A 48 g walking beetle stands on one middle leg and two corner legs at a time. Datum: the middle leg's rocking pin, a 1.5 mm steel pin across the leg; "out" is away from the body, mm.
- The pin sits in a frame 6.6 wide inside. The frame's floor lies 5.15 below the pin and ends 1.75 out; its roof is 1.95 above.
- Drive: an upright round cup, 3.15 bore, rim 4.9 below the pin, bottom 9.3 below. Its centre circles at 1.2 radius round a point 5.8 inward. The leg must follow, swinging 12° each way, together with its frame, about an upright axis through the pin, and rocking 10.7° down and 10° up.
- Floor: 26 below the pin. Stride at least 12; nothing beyond 45 out.
- Upside down, the toy rests on the legs' upper ends. They must pass the shell's top, 18 above the pin.
- Load: 0.24 N at the foot. After a 0.75 m fall on any end, the drive must still be engaged.
- One design for both sides, 400,000 a year.

Falls decide the material: polycarbonate, injection moulded and parted in the leg's own plane. The leg is symmetrical about that plane, so it fits both sides.

A 3 mm ball, 6.7 mm below the pin, runs in the cup and can turn and rise there. Walking puts 0.24 × 34 / 6.7 = 1.2 N on it. Its stem is 2 mm thick at the ball and widens to 4 × 3 mm at the tail. Along the leg it widens only outward, because the inner side must clear the cup's rim.

With the foot fully down, the ball's centre is still 0.6 mm below the rim. A heel then meets the edge of the frame's floor at 11.5°, so a landing on the upper end can't lift the ball out.

The foot stands 34 mm out, which gives a 14 mm sweep. The spike rises 30 mm above the pin. The hub is 6.2 mm wide, with 0.2 mm of play each side.

The model, in CadQuery:

```python
"""Middle leg. The same on both sides. It rocks on a pin, and the ball under its tail runs in the crank's cup.

Out is +x and up is +z. z = 0 is the floor, so the pin lies along y at x = 0, z = 26. The carrier is the frame that holds the pin.
"""

import math
import cadquery as cq


def sin(angle):
    return math.sin(math.radians(angle))


def cos(angle):
    return math.cos(math.radians(angle))


def tan(angle):
    return math.tan(math.radians(angle))


def polar(centre, radius, angle):
    return (centre[0] + radius * cos(angle), centre[1] + radius * sin(angle))


def bearing(start, end):
    return math.degrees(math.atan2(end[1] - start[1], end[0] - start[0]))


wall = 1.2
draft = 1
play = 0.2                    # running clearance of mouldings
pin_d = 1.5
long_pin_length = 9
flat_teeth = 28
mid_crank = (11.5, -1)
mid_throw = 1.2
mid_heading = -3        # the leg's mean heading on the body, in degrees; its shape doesn't depend on it
mid_reach = 5.8
mid_hip = polar(mid_crank, mid_reach, mid_heading)
lift_z, lift_hub_d, ball_z, ball_d, tail_z, tail_half = 26, 3.6, 19.3, 3, 22.8, 1.6
stem_r, stem_flare = 1, ((tail_z - 0.7, 1.4, 1.4), (tail_z, 2, 1.5))       # at the ball, then rows of (z, half length, half width)
lift_stop, heel_z, heel_reach = 11.5, 20.1, 8       # with the foot so many degrees down, a heel meets the carrier's floor and keeps the ball in its cup
carrier_r = (-1.75, 3.6)
carrier_half = long_pin_length / 2
mid_shin = ((0, 33.3, 35.1, 2.2), (12, 29.2, 32.6, 3.8), (21, 26.4, 31, 5.2), (27, 24.5, 29.5, 5.4), (30.5, 23.4, 28.2, 4.4))
mid_spike = ((31, 21.2, 25.6, 4.6), (36, 21.7, 25.9, 4.9), (45, 23.8, 27.2, 3.8), (52, 26.3, 28.8, 2.8), (56, 28.3, 30, 2))
mid_arm = ((-1, 21.8, 25.2, 3.6, 0), (12.4, 21.8, 25.2, 3.6, 0), (19.4, 28, 33.2, 4.1, 0), (21.6, 28.7, 33.6, 4.1, 0), (25.6, 27.4, 32, 3.8, 0))
mid_knee = ((23.2, 32), 2.8, (27, 14.8))
knee_plate = [(-2, 0.9), (-0.9, 2), (0.9, 2), (4.4, -1.8), (4.6, -3.6), (3.2, -4), (-0.9, -2.1), (-2, -0.9)]
knee_fin = [(1, 3.4), (2.6, 3.3), (4, 2), (5.2, -1.2), (5, -3), (1, -1)]
knee_rib = [(1, 3), (2.4, 2.9), (3.6, 1.8), (4.8, -1.2), (4.7, -2.6), (1, -1)]       # a rib each side of the fin; they are steps, without grooves between
knee_rim, knee_dish = 0.55, 0.25
rivet_r, barb_length, barb_thickness, fin_thickness = 1.1, 3.6, 1.4, 1.4


def inset(outline, by):
    """The outline with every side moved in by so much."""
    corners = list(zip(outline[-1:] + outline[:-1], outline, outline[1:] + outline[:1]))
    inward = math.copysign(90, sum(p[0] * q[1] - q[0] * p[1] for _, p, q in corners))
    turns = [(p, bearing(o, p), (bearing(p, q) - bearing(o, p) + 180) % 360 - 180) for o, p, q in corners]
    return [polar(p, by / cos(turn / 2), way + turn / 2 + inward) for p, way, turn in turns]


def pad(outline, start, end, taper=0):
    """An outline sketched at start on the XZ plane and extruded to end; with taper it narrows on the way."""
    foot = cq.Workplane("XZ").workplane(offset=start).polyline(outline).close()
    if not taper:
        return foot.extrude(end - start)
    head = inset(outline, abs(end - start) * tan(taper))
    return foot.workplane(offset=end - start).polyline(head).close().loft(ruled=True)


def turned(at, profile):
    """A profile of (radius, height) revolved about the XZ plane's normal through at."""
    half = cq.Plane(origin=(at[0], 0, at[1]), xDir=(1, 0, 0), normal=(0, 0, -1))
    return cq.Workplane(half).polyline(profile).close().revolve(360, (0, 0, 0), (0, 1, 0))


def evened(rows, count):
    """Rows at even steps, on curves that pass through the given ones and never overshoot them."""
    steps = [b[0] - a[0] for a, b in zip(rows, rows[1:])]
    rates = [[(v - u) / h for u, v in zip(a, b)] for a, b, h in zip(rows, rows[1:], steps)]
    slopes = [rates[0], *([2 * p * q / (p + q) if p * q > 0 else 0 for p, q in zip(a, b)] for a, b in zip(rates, rates[1:])), rates[-1]]
    out = []
    for i in range(count):
        s, k = i * sum(steps) / (count - 1), 0
        while k < len(steps) - 1 and s > steps[k]:
            s, k = s - steps[k], k + 1
        t, h = s / steps[k], steps[k]
        out.append([(1 + 2 * t) * (1 - t) ** 2 * a + t * (1 - t) ** 2 * h * p + t * t * (3 - 2 * t) * b + t * t * (t - 1) * h * q
                    for a, b, p, q in zip(rows[k], rows[k + 1], slopes[k], slopes[k + 1])])
    return out


def blade(rows, tip):
    """A tapering six-sided blade; tip selects its chamfered end."""
    sections = []
    for z, inner, outer, thickness in evened(rows, 8):
        near, far = inner + 0.22 * (outer - inner), outer - 0.38 * (outer - inner)
        outline = [(inner, 0), (near, -thickness / 2), (far, -thickness / 2), (outer, 0), (far, thickness / 2), (near, thickness / 2)]
        sections.append(cq.Wire.makePolygon([cq.Vector(x, y, z) for x, y in outline], close=True))
    return cq.Workplane(obj=cq.Solid.makeLoft(sections)).faces(tip).edges().chamfer(0.35)


def limb(arm, shin, spike, knee):
    """What shows of a leg: arm, shin, spike, barb, and the knee's dished plate, ribs and moulded rivet."""
    sections = []
    for r, bottom, top, thickness, across in arm:
        low, high = bottom + (top - bottom) / 4, top - (top - bottom) / 4
        outline = [(across, bottom), (across + thickness / 2, low), (across + thickness / 2, high), (across, top), (across - thickness / 2, high), (across - thickness / 2, low)]
        sections.append(cq.Wire.makePolygon([cq.Vector(r, y, z) for y, z in outline], close=True))
    body = (
        cq.Workplane(obj=cq.Solid.makeLoft(sections, True))
        .union(blade(shin, "<Z"))
        .union(blade(spike, ">Z"))
    )
    (r, z), half, (barb_r, barb_z) = knee
    plate = [(r + u, z + v) for u, v in knee_plate]
    for way in (1, -1):
        rivet = [(0, way * (half - 0.3)), (rivet_r, way * (half - 0.3)), (rivet_r * 0.9, way * (half + 0.3)), (rivet_r * 0.5, way * (half + 0.6)), (0, way * (half + 0.7))]
        body = (
            body.union(pad(plate, 0, way * half, 6))
            .cut(pad(inset(plate, knee_rim), way * half, way * (half - knee_dish)))
            .union(turned((r, z), rivet))
        )
    barb = [(barb_r, barb_z), (barb_r, barb_z - 0.6), (barb_r + 3.3, barb_z - barb_length), (barb_r + 3, barb_z - 0.6)]
    return (
        body.union(pad([(r + u, z + v) for u, v in knee_fin], -fin_thickness / 2, fin_thickness / 2))
        .union(pad([(r + u, z + v) for u, v in knee_rib], -fin_thickness, fin_thickness))
        .union(pad(barb, -barb_thickness / 2, barb_thickness / 2))
    )


mid_crank_angle = mid_heading + 270 + 90 / flat_teeth       # the left one's; a quarter tooth on, so that both balls lie alike
ball_reach = math.dist(mid_hip, polar(mid_crank, mid_throw, mid_crank_angle))

hub_half = carrier_half - wall - play
hub_r = lift_hub_d / 2
hub_end_r = hub_r - hub_half * tan(draft)
leg = limb(mid_arm, mid_shin, mid_spike, mid_knee)
leg = leg.union(turned((0, lift_z), [(0, -hub_half), (hub_end_r, -hub_half), (hub_r, 0), (hub_end_r, hub_half), (0, hub_half)]))

# the tail, its stem and its ball; the stem's inner side is upright, which clears the cup's rim when the foot is raised
back = -ball_reach - tail_half
tail = pad([(0.5, tail_z), (0.5, lift_z), (-1.5, lift_z), (back, tail_z + 1.4), (back, tail_z)], -tail_half, tail_half)
sections = [
    cq.Wire.makeEllipse(along, over, cq.Vector(along - stem_r - ball_reach, 0, z), cq.Vector(0, 0, 1), cq.Vector(1, 0, 0))
    for z, along, over in ((ball_z, stem_r, stem_r), *stem_flare)
]
stem = cq.Workplane(obj=cq.Solid.makeLoft(sections, True))
ball = cq.Workplane("XY", origin=(-ball_reach, 0, ball_z)).sphere(ball_d / 2)
leg = leg.union(tail).union(stem).union(ball)

# the heel: its face lies flat on the edge of the carrier's floor at the stop, and its back runs out into the arm
pivot, edge = (0, lift_z), [(-carrier_r[0], z) for z in (tail_z, heel_z)]
face = [polar(pivot, math.dist(pivot, p), bearing(pivot, p) + lift_stop) for p in edge]
leg = leg.union(pad([*face, (heel_reach, tail_z)], -tail_half, tail_half))

# the pin's hole, chamfered at one mouth
bore_r, mouth = (pin_d + 0.1) / 2, 0.15
leg = leg.cut(turned((0, lift_z), [(0, -hub_half), (bore_r + mouth, -hub_half), (bore_r, mouth - hub_half), (bore_r, hub_half), (0, hub_half)]))

result = leg
```
